Armour wires of 0.8 to 1.25 mm lie spread over a metal cone, and this ring presses them down to hold and earth the cable in an outdoor gland. Measured rearwards from the cone's flange, the cone shrinks at 12° from 15.6 mm across to 11.3 mm at 10 mm; an 18.7 mm socket surrounds it and ends at 6.5 mm, and behind that a screwed sleeve, whose thread core is 20.9 mm, pushes the ring forward with 7.9 kN through a flat ledge that starts at 15.1 mm diameter. The ring must slip on that ledge as the sleeve turns, and must never bottom on the socket's end; 20,000 a year.

Wires of any listed size must stop the ring before metal does. I bore it at the cone's own 12°, with a 16.8 mm mouth, which leaves 0.6 mm between the tapers when closed. The thinnest wire then holds it 1.0 mm back and the thickest 3.2 mm.

The taper runs 6.1 mm, down to a 14.2 mm bore that clears the wires behind the cone. The barrel is 18.4 mm across and free in the socket.

At the rear, a flange 20.4 mm across and 1.2 mm thick gives the ledge a broad face and still passes the thread core. Its front face sits 6.8 mm behind the mouth, so even fully closed it clears the socket's end by 0.3 mm.

Nickel-plated brass, turned from bar, suits the round shape and the earth path. The mouth's wall is only 0.8 mm; on the thickest wire it is the clamp's weak spot, and needs a test at full force.

The model, in CadQuery:

```python
"""Clamping ring. z = 0 is its mouth, which would meet the cone's flange if fully closed; Z points forward, so places behind the mouth are negative."""

from math import radians, tan
import cadquery as cq

EDGE = 0.3
CLAMP_SLOPE = tan(radians(12))
CONE_D = 15.6
ARMOUR_GAP = 0.6  # between the tapers when closed: under the thinnest wire; the thickest holds ring and sleeve 3.2 back
RING_D, RING_LENGTH, RING_BORE, RING_FLANGE_D, RING_FLANGE = 18.4, 8, 14.2, 20.4, 1.2  # it has room to swell in the socket, and its flange never reaches the socket's end
RING_MOUTH = CONE_D + 2 * ARMOUR_GAP
RING_OUTSIDE = [(RING_FLANGE_D, -RING_LENGTH), (RING_FLANGE_D, RING_FLANGE - RING_LENGTH), (RING_D, RING_FLANGE - RING_LENGTH), (RING_D, 0)]
RING_INSIDE = [
    (RING_BORE + 2 * EDGE, -RING_LENGTH), (RING_BORE, EDGE - RING_LENGTH),
    (RING_BORE, (RING_BORE - RING_MOUTH) / 2 / CLAMP_SLOPE), (RING_MOUTH, 0)]

ring = (
    cq.Workplane("XZ")
    .polyline([(d / 2, z) for d, z in RING_OUTSIDE + RING_INSIDE[::-1]])
    .close()
    .revolve(360, (0, 0, 0), (0, 1, 0))
)

result = ring
```
